This part holds a robot's charging contacts under its belly and insulates them. The robot drives over three sprung shoes, which stand up to 7 mm above the sliding face when free, and it may leave either way.

Datum: the block's middle, x along the robot, y across. The belly's underside is 12 mm above the sliding face, with an opening of 76 mm along x and 136 mm along y.

- Copper contacts, 26 wide and 8 thick, lie flush with the sliding face: two 148 long at y = ±42, and one 100 long at y = 0. Each has two M6 threads 44 mm apart, and its screws come down from inside through 10 mm sleeves.
- M6 threads in the belly at (±60, ±70).
- Two neighbouring screws end about level with the belly's underside at (72, ±20).

Supply is 48 V at 55 A. Water that gets in must run out. We need 200 a year.

The block must insulate, slide and survive the shoes, so I mill it from 12 mm acetal plate. It measures 220 x 160 mm and overlaps the belly's opening all round.

Both ends are ramped, 8 mm over 32 mm. A free shoe stands at most 7 mm above the face, so it meets the slope and is pressed down whichever way the robot comes.

Three pockets, 8 mm deep and 1 mm larger than the contacts, hold the copper flush. They leave 15 mm of plastic between neighbours and a 4 mm floor behind. Six 10.2 mm holes pass the sleeves, so the screws clamp metal to metal and the plastic can't creep under them.

The four fixing screws are countersunk 2 mm below the face, out of the shoes' way. Two 5 mm drains open beside the pockets, inside the belly's opening. Two 10.2 mm holes leave room for the neighbouring screw tips.

The part in CadQuery (millimetres):

```python
"""Charge block, drawn upside down: its sliding face is at z = 0, and the side against the belly at z = -12. x runs along the robot."""

import cadquery as cq

BATTERY = (180, 700, 200)
RUNNER_SINK = 2
STOP_SCREW = (20, 28)
DOCK_AT = (0, -450)
DOCK_SCREWS = (120, 140)
CHARGE_BLOCK, CHARGE_T, CHARGE_RAMP = (220, 160), 12, (32, 8)
CONTACT_W, CONTACT_T, CONTACT_PITCH, CONTACT_SCREWS = 26, 8, 42, 44
CONTACT_L, PILOT_L = 148, 100  # the shorter pilot closes last and opens first
CONTACTS = [(CONTACT_PITCH, CONTACT_L), (-CONTACT_PITCH, CONTACT_L), (0, PILOT_L)]  # plus, minus, pilot
CONTACT_HOLES = [(end * CONTACT_SCREWS / 2, y) for end in (-1, 1) for y, _ in CONTACTS]
DRAINS, DRAIN_D = [(0, -63), (0, 63)], 5  # through the block, from the terminals' room
SLEEVE = (6.4, 10, CHARGE_T - CONTACT_T)  # lug and contact are clamped metal to metal


def countersinks(body, across, along, screw, sunk=0):
    """Holes for ISO 10642 screws, whose heads lie flush or sunk."""
    return (
        body.faces(">Z").workplane(origin=(0, 0, 0))
        .rarray(across, along, 2, 2)
        .cskHole({4: 4.5, 6: 6.6, 8: 9}[screw], 2 * (1.12 * screw + sunk), 90)
    )


def ramps(body, length, width, run, fall):
    """Slopes both ends of a bar that runs along x, with its top at z = 0."""
    for end in (-1, 1):
        wedge = (
            cq.Workplane("XZ")
            .polyline([(end * length / 2, -fall), (end * length / 2, 0), (end * (length / 2 - run), 0)])
            .close()
            .extrude(width, both=True)
        )
        body = body.cut(wedge)
    return body


STOP_FEET = [(side * STOP_SCREW[0], -(BATTERY[1] / 2 + STOP_SCREW[1])) for side in (1, -1)]
DOCK_RELIEFS = [(y - DOCK_AT[1], x - DOCK_AT[0]) for x, y in STOP_FEET]  # room for the tips of the battery stop's screws

block = (
    cq.Workplane("XY")
    .rect(*CHARGE_BLOCK)
    .pushPoints(CONTACT_HOLES + DOCK_RELIEFS)
    .circle((SLEEVE[1] + 0.2) / 2)
    .pushPoints(DRAINS)
    .circle(DRAIN_D / 2)
    .extrude(-CHARGE_T)
)
block = ramps(block, *CHARGE_BLOCK, *CHARGE_RAMP)

for y, length in CONTACTS:
    pocket = (
        cq.Workplane("XY")
        .box(length + 1, CONTACT_W + 1, CONTACT_T, centered=(True, True, False))
        .edges("|Z")
        .fillet(6.5)
        .translate((0, y, -CONTACT_T))
    )
    block = block.cut(pocket)

block = countersinks(block, *DOCK_SCREWS, 6, RUNNER_SINK)

result = block
```
